- Seals a wafer dryer's bowl where the drive hub passes through its rear, at up to 3,000 rpm. Rubbing seals are ruled out, as they shed particles.
- Datum: spin axis, and rear face of the bowl's back plate. The axis falls 10 degrees rearward.
- Back plate: 6 mm thick, 48 mm hole. Four M5 studs at 41 mm radius, on the diagonals, stand 16 mm high; each has a foot of 6.5 x 1 mm.
- Hub: 40 mm diameter, ending 19 mm behind the datum.
- Motor: a nose of 49.96 mm starts 16 mm behind the datum, a wider shoulder at 21 mm. The nose must be centred here, as the motor's mounts float.
- Filtered nitrogen: 10 L/min through an M5 fitting from above.
- Deionised water in front, bearings behind. Any water that gets through must drain away before the bearings.
- 80 a year.

With no rubbing allowed, gas has to do the sealing. Two lands of 40.6 mm surround the hub with a 0.3 mm gap, and nitrogen fills a ring groove between them. Each gap has 38 mm², so 10 L/min leaves at 167 / 76 = 2.2 m/s on average. What goes rearward must then leave through the 3 mm drain hole, of only 7 mm², which holds it back: about 3.5 m/s blows forward, against the water, and 0.9 m/s rearward.

An even gap depends on the motor's position. A 50 mm register at the rear takes its nose with 0.04 mm clearance, and is bored in one set-up with the lands. So the part is turned, from 316L, and electropolished.

Behind the lands is a small chamber with a 3 mm hole at its lowest point. Water that gets past runs out there, ahead of the bearings.

A 47.8 mm spigot enters the back plate, and an O-ring in the flange's face seals against it. The 10 mm flange leaves 6 mm of stud for the nuts; recesses clear the studs' feet. A flat on top seats the nitrogen fitting. The rear ends 1 mm short of the motor's shoulder.

CAD program (build123d, mm):

```python
"""Seal housing. The origin is on the spin axis, at the back plate's rear face; z points rearward, y up."""

import math
from build123d import *

def sin(angle):
    return math.sin(math.radians(angle))


def cos(angle):
    return math.cos(math.radians(angle))


def polar(radius, *angles):
    return [(radius * cos(a), radius * sin(a)) for a in angles]


CORNERS = (45, 135, 225, 315)
PITCH = {3: 0.5, 4: 0.7, 5: 0.8, 6: 1, 8: 1.25, 10: 1.5, 12: 1.75}
CLEAR = {3: 3.4, 4: 4.5, 5: 5.5, 6: 6.6, 8: 9, 10: 10.5}
STUD_RELIEF = {3: (5, 1.5), 5: (7, 1.5)}
WELD_PLAY = 0.2
GAS_WAY = 3
BACK_T = 6
SEAL_STUDS = polar(41, *CORNERS)
SEAL_FLANGE, SEAL_L, SEAL_FLAT, SEAL_SPIGOT, HUB_D, LAND_GAP = 10, 20, 47, 48, 40, 0.3
PURGE_RING_D, PURGE_RING, VENT_FROM, VENT_Z = 44, (-3, 7), 12, 14
REGISTER_D = 50
FACE_GROOVE = (2.7, 1.5)  # width and depth for a cord of 2
O_RING_SIZES = {
    "Seal housing O-ring": (54, 2), "Port O-ring": (5, 2.5), "Pin O-ring": (5.5, 1.5), "Hub O-ring": (30, 2), "Drain O-ring": (40, 3), "Inlet O-ring": (42, 3),
    "Stem O-ring": (9, 1.5), "Piston O-ring": (26, 2), "Nipple O-ring": (38, 2), "Probe O-ring": (22, 2),
}
ON, UNDER = (Align.CENTER, Align.CENTER, Align.MIN), (Align.CENTER, Align.CENTER, Align.MAX)


def fore(y, x=0, z=0):
    return Plane((x, y, z), (1, 0, 0), (0, -1, 0)).location


def aft(y, x=0, z=0):
    return Plane((x, y, z), (-1, 0, 0), (0, 1, 0)).location


def down(z, x=0, y=0):
    return Location((x, y, z), (180, 0, 0))


def at(z, points):
    return [Pos(x, y, z) for x, y in points]


def drill(places, d, depth):
    with Locations(*places):
        Cylinder(d / 2, depth, align=UNDER, mode=Mode.SUBTRACT)


def tap_blind(places, m, depth):
    drill(places, m, depth)
    drill(places, m - PITCH[m], depth + 2.5 * PITCH[m])


def boss(d, z0, z1, place=Location(), mode=Mode.ADD):
    with Locations(place * Pos(0, 0, z0)):
        Cylinder(d / 2, z1 - z0, align=ON, mode=mode)


def block(w, h, z0, z1, place=Location(), mode=Mode.ADD):
    with Locations(place * Pos(0, 0, z0)):
        Box(w, h, z1 - z0, align=ON, mode=mode)


def turn(profile, mode=Mode.ADD):
    """Revolves (radius, z) about z."""
    with BuildSketch(Plane.XZ) as section:
        Polygon(*profile, align=None)
    revolve(section.sketch, Axis.Z, mode=mode)


def face_groove(o_ring, z):
    """For the O-ring of this name, in a face that looks toward -z."""
    (w, depth), r = FACE_GROOVE, O_RING_SIZES[o_ring][0] / 2
    turn([(r, z), (r + w, z), (r + w, z + depth), (r, z + depth)], Mode.SUBTRACT)


land, spigot, seat = HUB_D / 2 + LAND_GAP, (SEAL_SPIGOT - WELD_PLAY) / 2, REGISTER_D / 2
with BuildPart() as housing:  # nothing rubs: filtered nitrogen fills the ring between two lands and blows out both ways, and the room behind them drains. Lands and register are bored in one set-up
    turn([(land, -BACK_T), (spigot - 0.5, -BACK_T), (spigot, 0.5 - BACK_T), (spigot, 0), (48, 0), (48, SEAL_FLANGE), (32, SEAL_FLANGE), (32, SEAL_L), (seat + 0.5, SEAL_L), (seat, SEAL_L - 0.5),
          (seat, VENT_FROM), (land, VENT_FROM)])
    boss(PURGE_RING_D, *PURGE_RING, mode=Mode.SUBTRACT)
    drill([fore(-32, 0, VENT_Z)], GAS_WAY, 9)
    face_groove("Seal housing O-ring", 0)
    drill(at(SEAL_FLANGE, SEAL_STUDS), CLEAR[5], SEAL_FLANGE)
    drill([down(0, x, y) for x, y in SEAL_STUDS], *STUD_RELIEF[5])
    block(30, 2, 0, SEAL_FLANGE, Pos(0, SEAL_FLAT + 1), Mode.SUBTRACT)
    tap_blind([aft(SEAL_FLAT, 0, SEAL_FLANGE / 2)], 5, 6)
    drill([aft(SEAL_FLAT, 0, SEAL_FLANGE / 2)], GAS_WAY, SEAL_FLAT - PURGE_RING_D / 2 + 1)

result = housing.part
```
